Twelve coils of a three-phase servo motor end in 24 loose wires at the rear of the stator. One piece has to join them into three phases of four coils in series and a star point, and pass the phases on. 5,000 a year.

- Wire ends: 0.7 mm, parallel to the axis, 34.8 mm from it, every 15° starting at 7.5°. Angles run anticlockwise from the right, seen from the rear.
- Three phase leads of 1 mm² are soldered in 39.7 mm from the axis, at 90°, 82.5° and 75°.
- A lead tray stands on this piece with two pegs, 1.96 mm thick, at (±9.2, 34.3).
- A steel hub on the shaft, 42 mm across, turns in the middle.
- The earthed housing around it is bored 89 mm. Live metal keeps 3 mm of air to it.
- Three earthed screw heads stand 3.3 mm behind this piece, 36 mm from the axis, at 30°, 150° and 270°. Live metal keeps 3 mm of air to them too.
- Two leads of the winding's thermal switches, 1.3 mm thick, pass rearward between this piece and the housing.
- 460 V; 4.5 A continuous, 22 A peak.
- The winding beside it may reach 155 °C before its thermal switches open.

Thirteen joints made by twisting and sleeving, nine between coils, three to the phase leads and one at the star point, would be slow and easy to get wrong. A circuit board fixes the connections in copper and leaves only soldering. FR4 is the plain choice, in a grade whose glass transition lies above the winding's temperature: 170 °C.

The board is a ring, 84 mm outside and 55 mm inside, 1.6 mm thick. Its rim leaves 2.5 mm to the housing for the switch leads. The bore clears the hub by 6.5 mm all round and leaves 6.8 mm of board inside the wire holes for tracks. The phase holes end 40.5 mm from the axis, 4 mm short of the housing, which leaves 1 mm for their solder rings.

The 24 wire holes are 1.0 mm, so that wires standing a little off their places still find them. The wires are cut off 1 mm behind the board, which keeps them 3.1 mm from the screw heads. The phase holes are 1.6 mm. Two holes of 2.1 mm take the tray's pegs and set its position before it is bonded.

CAD program (OpenSCAD, mm):

```openscad
// Connection ring. z = 0 is the face toward the winding, and z points rearward.

$fn = 96;

slots = 12;
slot_angle = 360 / slots;
tail_r = 34.8;
board_d = 84;
board_bore = 55;
board_t = 1.6;
tail_hole = 1;
phase_hole = 1.6;
phase_r = 39.7;
phase_angles = [90, 82.5, 75];  // the phase holes end 4 mm short of the housing
brake_flat = 33;
tray_y = brake_flat + 1.3;
tray_peg_x = 9.2;
tray_peg_d = 2;

function polar(r, angle) = [r * cos(angle), r * sin(angle)];

module board() {
    linear_extrude(board_t)
        difference() {
            circle(d = board_d, $fn = 288);
            circle(d = board_bore, $fn = 288);

            for (i = [0 : 2 * slots - 1])
                translate(polar(tail_r, slot_angle / 4 + i * slot_angle / 2))
                    circle(d = tail_hole);

            for (a = phase_angles)
                translate(polar(phase_r, a))
                    circle(d = phase_hole);

            for (side = [-1, 1])
                translate([side * tray_peg_x, tray_y])
                    circle(r = tray_peg_d / 2 + 0.05);
        }
}

board();
```
